When the robot backs onto its dock, a sprung contact presses on this part and passes 10 A; the robot may stand 20 mm to either side and 3 mm high or low. It lies on an insulating block, in a seat 1 mm deep that will be cut to suit it. From the centre of the seat's floor, two M3 screws come through 6 mm of plastic at 20 mm to each side and reach 4 mm into the part, and a 6 mm long M3 terminal screw holds the cable lug at the centre. There is room for 33 mm to each side, 7 above and 9 below, and the cover's outer face, which the part must not pass, is 6.6 mm from the seat's floor. Each robot has two, so 400 a year are needed.

Dock tolerance sets the face: 60 by 10 mm gives 30 mm to each side and 5 up and down, against the 20 and 3 asked. The depth is 6 mm, which stays 0.6 mm inside the cover. It also hides the screws: the outer two reach 4 mm in, and the terminal screw loses the lug's thickness, so no tip can touch the dock's contact.

I saw it from copper flat bar. The section of 60 mm² carries 10 A at 0.17 A/mm², so heating in the bar is no concern; the touching surface matters more, and nickel plating keeps it from tarnishing. All three holes are M3, tapped right through from one side. No other machining is needed, and the bar can be fitted either way round.

CAD program (OpenSCAD, mm):

```openscad
// Charging contact.

$fn = 96;

CONTACT = [60, 10, 6];
CONTACT_SCREW_X = 20;
CONTACT_SCREW_D = 3;  // threads stand at their major diameter
eps = 0.5;

difference() {
    translate([-CONTACT[0] / 2, -CONTACT[1] / 2, 0])
        cube(CONTACT);

    for (x = [0, -CONTACT_SCREW_X, CONTACT_SCREW_X])
        translate([x, 0, -eps])
            cylinder(d = CONTACT_SCREW_D, h = CONTACT[2] + 2 * eps);
}
```
